On a driverless truck's flank, an insulating charging block, 155 mm wide and 105 mm high, is mounted on a 3 mm sheet panel, and the charger pushes on it with up to 200 N at every docking. This part stands behind the panel to spread that push and to receive the screws. From the block's centre, its two M6 screws are 50 mm to the left and right, and the panel has four M5 clearance holes 50 mm across and 66 mm up and down. Two live copper posts, 16 mm in diameter, come through the panel 26 mm above and below centre and must stay well clear of metal. 400 a year.

The 3 mm sheet would flex at each docking and holds too little thread, so I put a flat frame of 6 mm S235 behind it, laser cut and zinc plated. All six holes are tapped in the plate itself, which saves loose nuts behind the panel. 6 mm gives the M6 screws a full diameter of thread.

The outline is 124 × 152 mm. It is taller than the block on purpose: the four M5 screws then lie 13.5 mm beyond the block's edges, so the frame can be fixed to the panel first and the block added from outside.

The middle is cut out, 64 × 100 mm. That keeps the frame 16 mm from the live posts above and below and 24 mm at their sides, and leaves room for a socket on their nuts. Beside the opening, 30 mm of plate remains round each M6 screw.

The model, in build123d:

```python
"""Backing plate."""

from build123d import *

BACKING_T = 6
CUT = Mode.SUBTRACT


def grid(xs, ys):
    return [(x, y) for x in xs for y in ys]


def square(across, along, at=(0, 0)):
    return grid((at[0] - across / 2, at[0] + across / 2), (at[1] - along / 2, at[1] + along / 2))


def about_y(half):
    return [*half, *[(-c[0], *c[1:]) for c in reversed(half)]]


def holes(diameter, points=((0, 0),)):
    with Locations(*map(tuple, points)):
        Circle(diameter / 2, mode=CUT)


CHARGE_SCREWS = about_y([(50, 0)])
BACKING_SCREWS = square(100, 132)

with BuildPart() as plate:
    with BuildSketch():
        RectangleRounded(124, 152, 6)
        RectangleRounded(64, 100, 12, mode=CUT)
        holes(5, BACKING_SCREWS)
        holes(6, CHARGE_SCREWS)
    extrude(amount=BACKING_T)

result = plate.part
```
